We need the line and neutral pin for the male end of a 250 V cord: 400,000 a year, two in each cord. It carries 16 A from a 1.5 mm² stranded conductor, 1.5 mm across the bunch, into an outlet.

Datum: the cord end's shoulder plane, y positive toward the cord, on the pin's own axis.

- Outlet: accepts pins 2 mm thick and 5 to 6 wide. The neighbouring earth pin ends at y = -21.5 and must lead by 2 to 4 mm.
- Holder: a slot of 5.04 x 2.04 mm from y = -5 to -1.5, then a round bore, 6.44 mm at y = -1.5, widening 0.5° a side to the rear. The pin is pressed in from behind.
- Conductor: insulation starts at y = 7.5.

Soft plastic is moulded in behind the pin under pressure and must not reach the slot. In use the outlet pushes and pulls with up to 20 N, and the pin may reach 70 °C.

A solid pin with a round flange suits cold heading from C260 brass wire; nickel plating protects the sliding faces.

The flange is 6.5 mm across and 2.5 mm thick. It presses 0.06 mm tight into the bore's floor, closes the way to the slot and takes the load both ways. A 20 N pull over about 23 mm² of front face is 0.9 MPa.

The pin is 5 x 2 mm and ends at y = -18.5, so earth leads by 3 mm. Its tip thins to 0.6 mm over 1.6 mm of length, and its corners are cut back 0.9 mm, so that it wedges the outlet's contacts apart.

Behind the flange is a 3 mm barrel with a 1.8 mm bore, 4 mm deep, and a 0.3 mm funnel for the strands. It is crimped to a hexagon of 2.6 mm across flats. About 4.5 mm² of brass remains round the conductor: 16/4.5 = 3.6 A/mm².

The model, in CadQuery:

```python
"""Blade."""

import math

import cadquery as cq

RECESS_L = 19
BLADE_W = 5
BLADE_T = 2
BLADE_L = 13.5
SHROUD_L = 24
FLOOR_Y = RECESS_L - SHROUD_L
WIRE_D = 1.3  # the hole that the crimp leaves round 1.5 mm2 of strands; the open bore of 1.8 is not drawn
CRIMP_Y, CRIMP_END = 3, 7
SHOULDER_Y, FLANGE_END, FLANGE_D = -1.5, 1, 6.5
BARREL_D, CRIMP_AF = 3, 2.6  # open, and crimped to a hexagon
TIP_L, TIP_CORNER, TIP_T = 1.6, 0.9, 0.6


def across(y):
    """The plane square to an end's axis at y; it faces the front."""
    return cq.Workplane("XZ", origin=(0, y, 0))


def blade_profile(w, length):
    """Radius and y of point, flange and barrel up to the crimp."""
    tip, point = FLOOR_Y - length, w / 2 - TIP_CORNER
    flange, barrel = FLANGE_D / 2, BARREL_D / 2
    return [(0, tip), (point, tip), (flange, tip + (flange - point) * TIP_L / TIP_CORNER), (flange, FLANGE_END),
            (barrel, FLANGE_END), (barrel, CRIMP_Y), (0, CRIMP_Y)]


w = BLADE_W
length = BLADE_L

tip = FLOOR_Y - length
blade = cq.Workplane("XY").polyline(blade_profile(w, length)).close().revolve(360, (0, 0, 0), (0, 1, 0))

# flat from flange to tip
blade = blade.cut(across(SHOULDER_Y).circle(FLANGE_D).rect(w, BLADE_T).extrude(SHOULDER_Y - tip))

# lead-in on both faces
lead_in = (
    cq.Workplane("YZ")
    .polyline([(tip, TIP_T / 2), (tip + TIP_L, BLADE_T / 2), (tip, BLADE_T / 2)])
    .close()
    .extrude(w, both=True)
)
blade = blade.cut(lead_in).cut(lead_in.mirror("XY"))

crimp = (
    across(CRIMP_END)
    .polygon(6, CRIMP_AF / math.cos(math.pi / 6))
    .circle(WIRE_D / 2)
    .extrude(CRIMP_END - CRIMP_Y)
)

result = blade.union(crimp)
```
